Two small panels close windows in a robot's covers, one with a power button, one with charging contacts. Each is held by what passes through it, and this part takes the pull behind the wall. The same part should serve both places: 2,000 a year.

Datum: centre of the window, inner face of the wall.

- Window: 76 mm wide, 34 high. The panel's back lies flush with the wall's inner face.
- Button: one M16 barrel at the centre, with a nut 18 mm across flats.
- Contacts: two M4 studs at x = ±20, with nuts 7 mm across flats. Up to 30 V lies between them.
- The studs leave 5 mm for this part's thickness.
- Clamping is by hand tool, without shock; indoors.

The part has to bridge a 76 mm window and carry two live studs side by side, so it must insulate. A metal plate would need sleeves and washers to do the same. I rout it from 3 mm ABS sheet, since a laser melts the edges of ABS and drives off toxic fumes, hydrogen cyanide among them; the outline is so simple that a moulding tool would not pay at 2,000 a year.

It is 90 mm long, so it bears on the wall over 7 mm at each end. It is 26 mm high, less than the window, and rests on those two ends only.

One pattern of holes serves both places: 16.4 mm in the middle for the button's barrel, and 4.5 mm at ±20 for the studs. About 9.5 mm of sheet remains between neighbouring holes. At 3 mm the plate leaves 2 mm of the studs' length to spare. The corners are rounded to 4 mm.

The model, in build123d:

```python
"""Clamp plate. Lies behind the shell's wall; the button's nut or the contacts' nuts draw the panel against it."""

from build123d import *

def pairs(*places):
    """Each place with its mirror image across x = 0."""
    return [(side * x, *rest) for x, *rest in places for side in (1, -1)]


CLEAR = {2: 2.4, 3: 3.4, 4: 4.5, 5: 5.5, 6: 6.6, 10: 10.5}  # ISO 273 clearance holes
CONTACT_X = 20
CLAMP_PLATE = (90, 26, 3)
BUTTON_D = 16  # thread of the power button


def holes(*patterns):
    """The sketch of round holes: each pattern is a diameter and its places."""
    with BuildSketch() as sketch:
        for d, places in patterns:
            with Locations(*places):
                Circle(d / 2)
    return sketch.sketch


with BuildPart() as plate:
    with BuildSketch():
        RectangleRounded(*CLAMP_PLATE[:2], 4)
        add(holes((BUTTON_D + 0.4, [(0, 0)]), (CLEAR[4], pairs((CONTACT_X, 0)))), mode=Mode.SUBTRACT)
    extrude(amount=CLAMP_PLATE[2])

result = plate.part
```
